Floor and side walls of a rack server; steel cages are welded onto it. Datum: floor's front edge, centreline, underside; x back, y left, z up, in mm. Floor 772 long. Interfaces:
- Rails: 5 mm studs pressed into both walls, x 197, 512, 711, z 21.5. Loaded mass 20 kg.
- Lid: underside z 42.2, skirts 433.8 apart. Four 4 mm pins a side, z 35.1, drop in at x 165.2, 340.2, 566.2, 730.2, then slide 6.5 forward.
- Board standoffs, pressed in, 4.2 shank, at x,y: 281,59/-137; 283,200/-4; 284,-204; 308,±102; 314,±206.5; 491,±206.5; 492,±102; 504,30.5/-44.5/-121.5/-196.5; 524,158; 536,66.5/-83.5; 553,141/201; 570,-41; 575,64; 626,-204; 640,36/-120; 731,65; 745,-57/-110.
- Fan pins, pressed in, 3 mm, x 235, y 200, 154, 108, 93, 47, 5.5, -40.5, -86.5, -101, -147, -193.
- M3 screw at 135,122.
- Lead grommet, 6 mm neck, right wall, x 11, z 21.5.
- Supply latch enters left wall, x 755-762, z 16.5-26.5.

100,000 a year.

One folded piece gives floor and walls without a seam, and at 100,000 a year a progressive die pays for itself. I use galvanised DX51D, 1.0 mm: it welds, needs no paint and holds pressed-in studs.

The pan is 433 mm wide, 0.4 mm inside each lid skirt. Each lid pin has an L-slot: a 16 mm mouth open at the top, then a 4.8 mm high run forward. The slots are the weak sections, with 32.7 mm of wall left below them. Half of 20 kg between the outer studs gives 100 x 514 / 8 = 6,400 N·mm, and over 1 x 32.7² / 6 that is 36 MPa, which is low for this steel.

Rims 4.5 mm wide stiffen the wall tops over much of their length. Holes for fan pins and studs are 0.08 mm under size, to grip. The M3 screw gets a drawn, tapped collar. The floor also carries low embossed ribs and bosses, and the right wall has a tongue running on to x 788.

CAD program (FreeCAD, mm):

```python
"""Pan."""

import FreeCAD as App
import Part
from FreeCAD import Vector

FLOOR = 1.0
HALF, REAR, HORN, TOP = 216.5, 772, 788, 42.2
RIM = 212
RIM_START = 135
HORN_START = 754
HORN_RIM = 205.5
SIDES = (1, -1)
LID_SLOTS, LID_PIN_Z, LID_STROKE = (163, 338, 564, 728), 35.1, 6.5
RAIL_STUDS, MID = (197, 512, 711), 21.5
FLOOR_BOSSES, FLOOR_BOSS_D, FLOOR_BOSS_H = [(167, 92), (161, -79), (176, 197), (176, -187)], 7, 1.5
FLOOR_RIBS, FLOOR_RIB_H = [(135, -30, 15, 2.5), (121.5, -118, 2, 138), (121.5, 26, 2, 138)], 0.8
FLOOR_MARKS = [(150, 64), (150, -43)]
FLOOR_MARK_D = 4
COLLAR_H = 1.0
STANDOFF_D = 4.2
TIGHT = 0.08
EAR_CABLE_X = 11
RELEASE_X = 135
RELEASE_SCREW = 122
FANS = (177, 131, 70, -17.5, -63.5, -124, -170)
FAN_HALF = 23
FAN_PIN_X = 235
FAN_PINS = sorted({y + s * FAN_HALF for y in FANS for s in SIDES})
BOARD_Z = 5
BOARD_T = 2.4
DECK = BOARD_Z + BOARD_T
GUARD_X, GUARD_Y, GUARD_HALF = 402.5, 206.5, 88.5
SUPPORT_X, SUPPORTS, SUPPORT_HOLES = 515, (38.5, -113.5), [(-11, -8), (-11, -83)]
PSU_X = 586
PSU_BARB = (755, 762)
SHELF = DECK + 14  # lower edge of the horn
RISERS = (-90, 60)
LATCH_OFF = 6.5
REAR_LATCH_OFF = 5
LATCHES = [(536, RISERS[0] + LATCH_OFF), (536, RISERS[1] + LATCH_OFF), (731, RISERS[1] + REAR_LATCH_OFF)]
BOOT_POST = (570, -41)
POSTS = LATCHES + [BOOT_POST]
GUARD_HOLES = [(GUARD_X + u * GUARD_HALF, v * GUARD_Y) for v in SIDES for u in SIDES]
BOARD_SCREWS = [(281, 59), (281, -137), (283, 200), (283, -4), (284, -204), (308, 102), (308, -102), (492, 102), (492, -102), (524, 158),
                (553, 141), (553, 201), (575, 64), (626, -204), (640, 36), (640, -120), (745, -57), (745, -110)]
BOARD_SCREWS += [(SUPPORT_X + u, y + v) for y in SUPPORTS for u, v in SUPPORT_HOLES]
STANDOFFS = BOARD_SCREWS + GUARD_HOLES + POSTS


def block(x0, x1, y0, y1, z0, z1):
    return Part.makeBox(x1 - x0, y1 - y0, z1 - z0, Vector(x0, y0, z0))


def tube(width, height, r):
    """Rounded bar along x, centred on the height of the pan."""
    bar = block(0, HORN, -width / 2, width / 2, (TOP - height) / 2, (TOP + height) / 2)
    return bar.makeFillet(r, [e for e in bar.Edges if e.BoundBox.XLength > 1])


def cross_hole(x, z, r):
    """Cylinder along y through both side walls."""
    return Part.makeCylinder(r, 2 * HALF, Vector(x, -HALF, z), Vector(0, 1, 0))


def emboss(body, tools):
    """Flat tops raised from the floor's upper face, with 45 degree walls."""
    return body.fuse([t.translated(Vector(0, 0, FLOOR)) for t in tools]).cut(tools)


# bent sheet; the inner radius is one thickness
pan = tube(2 * HALF, TOP, 2 * FLOOR)
pan = pan.cut(tube(2 * (HALF - FLOOR), TOP - 2 * FLOOR, FLOOR))
pan = pan.cut(block(0, HORN, -HORN_RIM, RIM, TOP / 2, TOP))

# rear end, with the horn left on one side
pan = pan.cut(block(REAR, HORN, -HALF, HALF, 0, SHELF)).cut(block(REAR, HORN, 0, HALF, SHELF, TOP))

# rims
pan = pan.cut(block(0, RIM_START, -HALF, HALF, TOP - 2.5, TOP))
pan = pan.cut(block(RIM_START, HORN_START, -RIM, 0, TOP - 2.5, TOP))
pan = pan.cut(block(PSU_X - 2, REAR, 0, HALF, TOP - 2.5, TOP))

# side walls
low, high = LID_PIN_Z - 2.4, LID_PIN_Z + 2.4
for x in LID_SLOTS:
    outline = [(x - LID_STROKE, low), (x + 16, low), (x + 16, TOP), (x, TOP), (x, high), (x - LID_STROKE, high)]
    points = [Vector(u, -HALF, v) for u, v in outline]
    slot = Part.Face(Part.makePolygon(points + points[:1])).extrude(Vector(0, 2 * HALF, 0))
    pan = pan.cut(slot)
studs = [cross_hole(x, MID, (5 - TIGHT) / 2) for x in RAIL_STUDS]
ear_cable = cross_hole(EAR_CABLE_X, MID, 3)
supply_catch = block(PSU_BARB[0] - 1, PSU_BARB[1] + 0.6, RIM, HALF, MID - 6, MID + 6)
pan = pan.cut(studs).cut(ear_cable).cut(supply_catch)

# floor holes
pan = pan.cut([Part.makeCylinder(STANDOFF_D / 2, FLOOR, Vector(x, y, 0)) for x, y in STANDOFFS])
pan = pan.cut([Part.makeCylinder((3 - TIGHT) / 2, FLOOR, Vector(FAN_PIN_X, y, 0)) for y in FAN_PINS])

# floor embossing
pan = emboss(pan, [Part.makeCone(FLOOR_BOSS_D / 2 + FLOOR_BOSS_H, FLOOR_BOSS_D / 2, FLOOR_BOSS_H, Vector(x, y, 0))
                   for x, y in FLOOR_BOSSES])
for x, y, length, width in FLOOR_RIBS:
    u, v = length / 2 + FLOOR_RIB_H, width / 2 + FLOOR_RIB_H
    # the straight foot below the chamfer stays within the floor
    rib = block(x - u, x + u, y - v, y + v, -FLOOR / 2, FLOOR_RIB_H)
    rib = rib.makeFillet(0.8 + FLOOR_RIB_H, [e for e in rib.Edges if e.BoundBox.ZLength > 0.1])
    rib = rib.makeChamfer(FLOOR_RIB_H, [e for e in rib.Edges if e.BoundBox.ZMin > FLOOR_RIB_H - 0.01])
    pan = emboss(pan, [rib])
pan = emboss(pan, [Part.makeCone(FLOOR_MARK_D / 2 + FLOOR_RIB_H, FLOOR_MARK_D / 2, FLOOR_RIB_H, Vector(x, y, 0))
                   for x, y in FLOOR_MARKS])

# drawn collar, tapped M3
collar = Part.makeCylinder((3 + FLOOR) / 2, COLLAR_H, Vector(RELEASE_X, RELEASE_SCREW, FLOOR))
bore = Part.makeCylinder(3 / 2, FLOOR + COLLAR_H, Vector(RELEASE_X, RELEASE_SCREW, 0))
pan = pan.fuse(collar).cut(bore)

result = pan.removeSplitter()
Part.show(result)
```
